This part closes each end of a porcelain fuse tube and is also its 100 A contact. Spring clips grip it over 45 mm diameter and 33 mm length.

Datum is the tube's end face. The tube is 534 mm long and the contacts' shoulders must end up 536 to 537 mm apart. The tube's seat is 80.4 mm across, with a 0.8 mm cement bed round it. Behind the seat a groove flank slopes at 60° to the axis, from 80.4 mm diameter at 13.1 mm to 77 mm at 14.1 mm. The cap must hold there without relying on the cement: each bar inside pushes with 340 N.

Six copper legs on a 42 mm circle are spot-welded inside the contact. After that, sand is poured in through the open end of one of the two. Then a lid 43 mm across and 4.5 mm tall goes in, flush with the end, and has to stay put against a blow of about 1 kN. From 2.3 mm above its foot the lid's shoulder slopes in at 50° to the axis, to 37.8 mm across at the top. Nothing may exceed 88 mm across. Yearly need: 40,000.

Copper carries the current and is soft enough to be rolled after fitting. At 40,000 a year it is drawn from sheet, in steps, and silvered for the clips. The 45 mm outside and the legs' 42 mm circle set 1.5 mm of wall. That also puts the shoulders 537 mm apart, and gives 205 mm² for 100 A.

The skirt is 85 mm outside, which leaves the 0.8 mm bed round the seat. Its edge is rolled in at 60° and hooks 1.3 mm behind the seat, so metal takes the pressure.

The mouth is bored to 43.2 mm down to a ledge 28.5 mm above the shoulder. The lid stands on that ledge, and the remaining 0.9 mm rim is thin enough to roll over it. Until then the mouth is open for electrodes and sand. Rolled, it closes to 39.4 mm at its narrowest and traps the lid between rim and ledge. Outer corners have 2.5 mm radii, which suit drawing and keep the live corners blunt. The cut edges of rim and lip are still square: they are deburred before fitting and bedded in sealant after rolling.

CAD program (CadQuery, mm):

```python
"""Contact cap. Stepped contact for the DIN 43625 clip. Its rim clamps the lid on the ledge, its lip pinches the tube.

z = 0 is the shoulder's outer face, and the contact points to +z. The tube's end face, the brief's datum, lies at z = -1.5.
"""

from math import copysign, cos, radians, sin, tan
import cadquery as cq

contact_d = 45
contact_l = 33
cap_r, skirt_d, skirt_l = 2.5, 85, 15
mouth_d, rim_angle = 40.6, 50  # the rim, rolled down on the lid's shoulder
cap_t, rim_t, ledge_z = 1.5, 0.9, 28.5  # the mouth is bored, and the lid stands on its ledge
lip_l, lip_angle = 3.3, 60  # the skirt's edge, rolled onto the flank of the tube's groove
rim_z = contact_l - (contact_d - mouth_d) / 2 / tan(radians(rim_angle))
cap_wall = [(contact_d / 2, 0, cap_r - cap_t), (skirt_d / 2, 0, cap_r)]


def pressing(line, thickness):
    """A round shell of sheet whose metal lies to the right of the line."""
    face, radii = [cq.Vector(*p[:2]) for p in line], [p[2] for p in line[1:-1]]
    right = [(b - a).normalized().cross(cq.Vector(0, 0, 1)) for a, b in zip(face, face[1:])]
    other = [p + (m + n) * (thickness / (1 + m.dot(n))) for p, m, n in zip(face, right[:1] + right, right + right[-1:])]
    other_radii = [r + copysign(thickness, m.cross(n).z) for r, m, n in zip(radii, right, right[1:])]

    points = face + other[::-1]
    bends = [0, *radii, 0, 0, *other_radii[::-1], 0]
    profile = cq.Workplane("XZ").moveTo(face[0].x, face[0].y)
    for a, p, b, r in zip(points, points[1:], points[2:] + points[:1], bends[1:]):
        u, v = (p - a).normalized(), (b - p).normalized()
        if r:
            setback = r * tan(u.getAngle(v) / 2)
            start, end = p - u * setback, p + v * setback
            profile = profile.lineTo(start.x, start.y).tangentArcPoint((end.x, end.y), relative=False)
        else:
            profile = profile.lineTo(p.x, p.y)
    return profile.close().revolve(360, (0, 0, 0), (0, 1, 0))


lip = (skirt_d / 2 - lip_l * sin(radians(lip_angle)), -skirt_l - lip_l * cos(radians(lip_angle)))
cap = pressing([(contact_d / 2, ledge_z), *cap_wall, (skirt_d / 2, -skirt_l, cap_r), lip], cap_t)
cap = cap.union(pressing([(mouth_d / 2, contact_l), (contact_d / 2, rim_z, cap_r), (contact_d / 2, ledge_z)], rim_t), clean=True)

result = cap
```
